Spacer between two parallel steel plates that carry a mulcher's electric motor.

- Inboard plate: a ring of 130 mm bore with four M12 hexagon bolts on a 230 mm circle. Their heads lie in the gap and must be reachable with a spanner.
- Outboard plate: 226 mm square with a 132 mm hole.
- Both plates are welded to the spacer, concentric.
- The motor's nose, 130 mm across, passes through without touching.
- Loads: a drive belt pulls about 10 kN across the axis, up to 221 mm from the spacer's inboard end; 500 N m peak torque; a 110 kg motor on the inboard side.
- Damp, dusty, vibrating. Needed: 50 a year.

A round tube suits a load that combines bending and torque, and it leaves the middle free for the nose. The choice is stock tube of 152.4 × 8 mm in S355. Its 136.4 mm bore clears the nose by 3.2 mm all round, and its outside stays 39 mm inside the bolt circle.

The belt's 10 kN on 221 mm bends it with 2.2 kN m. With a section modulus of about 124 cm³ that is 18 MPa, so the welds have an easy life in spite of vibration. The motor's weight bends it the other way.

The length is 60 mm. After the 7.5 mm bolt heads, that leaves about 52 mm for a spanner. A longer neck would only add to the belt's lever.

Two square saw cuts make the part. Four separate posts would need fitting one by one and would twist more under torque.

CAD program (OpenSCAD, mm):

```openscad
// Motor neck.

$fn = 192;

MOTOR_NECK = [152.4, 8];
MOTOR_NECK_L = 60;

eps = 0.01;

// A sawn tube along x, centred.
module round_tube(outside, wall, length) {
    rotate([90, 0, 90])
        difference() {
            cylinder(d = outside, h = length, center = true);
            cylinder(d = outside - 2 * wall, h = length + 2 * eps, center = true);
        }
}

round_tube(MOTOR_NECK[0], MOTOR_NECK[1], MOTOR_NECK_L);
```
